This part carries a simulator's electrics, about 6 kg, inside a dry base; 60 are needed a year. From the base's middle (x forward, y left) it takes M6 screws into frame tubes at x −172 and 238, y ±87.5, in room x ±420, y −354 to 329. On it stand three drives (x −335, −170, −5, y 230; M4 at ±20, ±83), a filter (385, 250; M4 at y −42, +48), a rail (x 372; M4 at y ±117), a supply (−125, −240; M3 at ±38.5, ±58.5), a board (15, −185; M3 at ±60, ±40), clip posts (M6 at −87.5, 218 and −63, −218) and M4 earth studs (190, 262; 200, −305; 95, 266). Hinges on 80 × 125 pads at (240, ±175) and (−210, 0), their pins drawn 71 toward the middle, and a post pad (x −45 to 180, y ±100) rise through it.

Everything mounts on one level, so a flat sheet of 830 × 650 does the job, and the tubes below carry it. Laser cutting puts all holes in place in one setting. Galvanised steel, 2 mm thick, needs no paint, so the earth studs find bare metal.

The units are screwed on from above, where a thread in 2 mm would be too short. I size those holes for self-clinching nuts: 4.2 for M3, 5.4 for M4 and 8.7 for M6. The supply has its own threads and gets plain 3.4 holes for screws from below.

Each hinge window is 167 × 125. That leaves 8 mm round the pad's ends, plus the 71 mm by which its pin is drawn. The post's window is 241 × 250 and runs into the two front ones, so they form a single opening.

The part in CadQuery (millimetres):

```python
"""Electrics tray."""

import math
import cadquery as cq

SHEET = 2
CLEAR = {3: 3.4, 4: 4.5, 5: 5.5, 6: 6.6, 8: 9, 10: 11, 12: 13.5}
CLINCH = {3: (4.2, 6.3, 1.5), 4: (5.4, 7.9, 2), 6: (8.7, 11, 4)}  # self-clinching nuts in sheet: hole, body, height
EARTH_D = 4
BELLOWS_X = 33
FRONT_X, REAR_X, PAIR_Y = 240, -210, 175  # cylinders
POST_X = (FRONT_X + REAR_X) / 2
CYLINDERS = {"left": (FRONT_X, PAIR_Y, 180), "right": (FRONT_X, -PAIR_Y, 180), "rear": (REAR_X, 0, 0)}  # x, y of each cylinder's hinge, and the way its pin is drawn, in degrees from x
SQUARE = 50
BAY = PAIR_Y - SQUARE  # between neighbouring tubes
SPINE_Y = PAIR_Y / 2
PAD_L = 80
POST_PAD_X = (-60, 165)
POST_PAD_W = 200
TRAY_SCREW_X = 205
TRAY_L, TRAY_W = 830, 650
BEAM_W = 60
BEAM_Y = 94
PIN_L = 58
DRIVE_XS = (-335, -170, -5)
DRIVE_Y = 230
DRIVE_SCREWS = [(x, y) for x in (-20, 20) for y in (-83, 83)]
SUPPLY_AT = (-125, -240)
SUPPLY_SCREWS = [(x, y) for x in (-38.5, 38.5) for y in (-58.5, 58.5)]
BOARD_AT = (15, -185)
BOARD_SCREWS = [(x, y) for x in (-60, 60) for y in (-40, 40)]
FILTER_AT, FILTER_SCREWS = (385, 250), [(0, -42), (0, 48)]
DIN_X = 372
DIN_SCREWS = (-117, 117)
LOOP_X = {1: -87.5, -1: -63}
CLIP_POST = 70
CLIP_RISE = 9
CLIP_TAB = 15
LOOP_Y = BEAM_Y + BEAM_W / 2 + CLIP_POST + CLIP_RISE


def shifted(points, at):
    return [(at[0] + x, at[1] + y) for x, y in points]


def rounded_plates(length, width, radius, places):
    return (
        cq.Workplane("XY")
        .pushPoints(places)
        .box(length, width, SHEET, centered=(True, True, False))
        .edges("|Z")
        .fillet(radius)
    )


TRAY_SCREWS = [(BELLOWS_X + a * TRAY_SCREW_X, b * SPINE_Y) for a in (-1, 1) for b in (-1, 1)]
TRAY_M4 = ([p for x in DRIVE_XS for p in shifted(DRIVE_SCREWS, (x, DRIVE_Y))] + shifted(FILTER_SCREWS, FILTER_AT)
           + [(DIN_X, y) for y in DIN_SCREWS])
TRAY_M3 = shifted(BOARD_SCREWS, BOARD_AT)
TRAY_EARTHS = {"inlet": (190, 262), "cover": (200, -305), "platform": (95, 266)}
PIN_DRAW = PIN_L + 13
LOOP_POSTS = [(x, s * (LOOP_Y + CLIP_TAB)) for s, x in LOOP_X.items()]

pin_windows = rounded_plates(
    PAD_L + 16 + PIN_DRAW, BAY, 8,
    [(x + PIN_DRAW / 2 * math.cos(math.radians(turn)), y) for x, y, turn in CYLINDERS.values()],  # with room to draw the pins
)
post_window = rounded_plates(
    POST_PAD_X[1] - POST_PAD_X[0] + 16, POST_PAD_W + 50, 8,
    [(POST_X + sum(POST_PAD_X) / 2, 0)],
)

tray = rounded_plates(TRAY_L, TRAY_W, 10, [(0, 0)]).cut(pin_windows).cut(post_window)
for d, places in ((CLEAR[6], TRAY_SCREWS), (CLINCH[6][0], LOOP_POSTS), (CLINCH[4][0], TRAY_M4), (CLINCH[3][0], TRAY_M3),
                  (EARTH_D, list(TRAY_EARTHS.values())), (CLEAR[3], shifted(SUPPLY_SCREWS, SUPPLY_AT))):
    tray = tray.faces(">Z").workplane(origin=(0, 0, SHEET)).pushPoints(places).hole(d)

result = tray
```
